Wires pass through the middle of a robot joint, and this tube keeps them from the rotor that spins round it at 3,000 rpm. With z = 0 at the joint's output face, one end is held in a 20 mm flange bore from z = -1.5 to 12.9. The rotor's bore is 22 mm. A rubber shaft seal for 21 mm turns with the rotor, its lip running on the tube at z = 29.2 to keep gear grease in. A ball bearing of 20 mm bore sits at z = 101 to 105, and an encoder ring of 20 mm bore at 113.2 to 117.7; both must slide on from the far end. A liner of 17 mm outside diameter goes inside. Make 1,500 a year.

Between a 17 mm liner and a 22 mm rotor bore there is room for a 2 mm wall: 21 mm outside, with 0.5 mm of air all round. Stock tube in stainless 304 comes close to that section, so little metal has to be turned away.

The seal lip rubs at π × 21 mm × 50/s = 3.3 m/s, which would score soft stainless. I sink a track 6 mm wide and 0.05 mm deep, centred under the lip, fill it flush with hard chrome and polish it. The rest stays bare.

The flange end is 19.97 mm, leaving a thin gap for adhesive. The far end is ground to 19.99 mm from z = 100 to 117.2, so that it slides into the bearing and can float there as the joint warms. That end also guides the encoder ring. Short cones join the diameters; the one at the far end, which enters the joint first, leads the seal on without cutting its lip.

The model, in CadQuery:

```python
"""Large cable tube."""

import cadquery as cq

SLIP = 0.03  # off a pilot or a bonded seat
CLOSE_SLIP = 0.01  # off the tail, which slides in its bearing
EDGE = 0.3
JOINT_SIZES = dict(
    name="Large",
    pilot=(66, 3),  # diameter, length
    # The drive: z runs from its output face toward the lid.
    output=9,  # thickness of the output flange
    hub_pilot=(30, 3),
    hub_seal=(26, 1.5),  # O-ring: bore, cord
    gear_end=49,
    cam_hub=9,
    tube=(17, 21),  # bore, outside
    shaft_seal=(25, 32, 4),
    tube_seal=(21, 29, 4),
    bearing=(25, 37, 7),  # 6805
    tail_bearing=(20, 27, 4),  # 6704
    stator=(54, 76, 26),  # bore, outside, stack
    coil=(7, 9, 3),  # depth, width, overhang
    coil_trough=(12, 3),  # width, depth; it takes the coils' ends in the carrier's floor
    rotor_dish=(4, 1),  # how far the rotor's hub ends inside the magnets, in front and behind
    brake_clip=(30.3, 1.5),  # groove and thickness, as DIN 471
    clip_land=2.6,  # beyond the groove
    brake_spring=(0.4, 2.4, 4.5, 163),  # strip, fitted and free height, newtons as fitted
    preload_ring=1.5,
    brake_ring=(48, 2),
)
LARGE = type("Joint", (), JOINT_SIZES)
RUNNING_GAP = 0.5
O_RING_SQUEEZE = 0.2  # squeeze as a share of the cord
STEP = 1.5  # of the pilots between gear, carrier and end plate
LIP = 1  # between shaft seal and bearing
SPRING_ROOM = 1
THRUST_SHIM = 0.5
LINING = 1
HUB_FLANGE = 1.5
TRACK, TRACK_CHROME = 6, 0.05  # width of the tube seal's track, and the hard chrome that fills it flush
CAM_STOP = 0.8  # the web in the wave generator that is pressed up to the shaft's end
CODE_RING, CODE_SPIGOT, CODE_HUB = 1.5, 2, 4.5  # thickness, the motor ring's spigot, height of the output ring's hub
CODE_SHIM = 0.5
SENSOR, SENSOR_GAP = 0.9, 0.4  # height of a sensor, and the air between it and its ring
BOARD = 1.6

s = LARGE
s.hub_gland = s.hub_seal[1] * (1 - O_RING_SQUEEZE)
s.hub_seal_at = s.output + s.hub_pilot[1]
s.nose_end = s.hub_seal_at + s.hub_gland - EDGE
s.front_bearing_at = s.gear_end - LIP
s.seal_at = s.front_bearing_at - LIP - s.shaft_seal[2]
s.cam_end = s.seal_at - 1
s.shaft_at = s.cam_end - s.cam_hub
s.tube_seal_at = s.shaft_at - CAM_STOP - s.tube_seal[2]
s.track_at = s.tube_seal_at + LIP - TRACK / 2
s.floor = s.front_bearing_at + s.bearing[2]
s.trough_at = s.floor - s.coil_trough[1]
s.stack_at = s.trough_at + 1 + s.coil[2]
s.stack_end = s.stack_at + s.stator[2]
s.rotor_end = s.stack_end - s.rotor_dish[1]
s.rear_bearing_at = s.rotor_end + 2
s.spring_at = s.rear_bearing_at + s.bearing[2]
s.shim_end = s.spring_at + THRUST_SHIM
s.motor_end = s.shim_end + SPRING_ROOM + STEP
s.barrel_at = s.motor_end + RUNNING_GAP
s.clip_at = s.barrel_at + s.clip_land
s.clip_end = s.clip_at + s.brake_clip[1]
s.preload_at = s.clip_end + s.brake_spring[1]
s.toothed_at = s.preload_at + s.preload_ring + LINING
s.brake_end = s.toothed_at + s.brake_ring[1]
s.hub_end = s.brake_end + LINING + HUB_FLANGE
s.tail_at = s.hub_end - CODE_SPIGOT - s.tail_bearing[2]
s.tail_seat_at = s.tail_at - 2 * RUNNING_GAP
s.reader_at = s.hub_end + CODE_SHIM + CODE_RING + SENSOR_GAP + SENSOR
s.reader_top = s.reader_at + BOARD
s.output_code_at = s.reader_top + SENSOR + SENSOR_GAP
s.tube_at = STEP - s.pilot[1]
s.tube_end = s.output_code_at + CODE_HUB - RUNNING_GAP


def chamfered(*corners):
    """Points (r, z) of a half section from corners (diameter, z) or (diameter, z, chamfer)."""
    ring = [cq.Vector(corner[0] / 2, corner[1]) for corner in corners]
    points = []
    for k, corner in enumerate(corners):
        if len(corner) == 2:
            points.append(ring[k])
        else:
            points += [ring[k] + (other - ring[k]).normalized() * corner[2] for other in (ring[k - 1], ring[(k + 1) % len(ring)])]
    return [(point.x, point.y) for point in points]


def cable_tube_profile(s, stock=0):
    """Its end is bonded in the flange; its tail slides in the tail bearing. Cones lead the tube seal on to its track, which is
    ground under size, filled with hard chrome (900 HV) and polished. stock: on the tail's diameter, before it and the track are ground."""
    (bore, outside), seat, tail = s.tube, s.tail_bearing[0] - SLIP, s.tail_bearing[0] - CLOSE_SLIP + stock
    under, track_end = outside - 2 * TRACK_CHROME, s.track_at + TRACK
    track = [] if stock else [(outside, s.track_at), (under, s.track_at), (under, track_end), (outside, track_end)]
    return chamfered((bore, s.tube_at), (seat, s.tube_at, EDGE), (seat, s.nose_end), (outside, s.nose_end + STEP), *track, (outside, s.tail_seat_at - STEP),
                     (tail, s.tail_seat_at), (tail, s.tube_end, EDGE + stock / 2), (bore, s.tube_end))


profile = cable_tube_profile(LARGE)

result = cq.Workplane("XZ").polyline(profile).close().revolve(360, (0, 0, 0), (0, 1, 0))
```
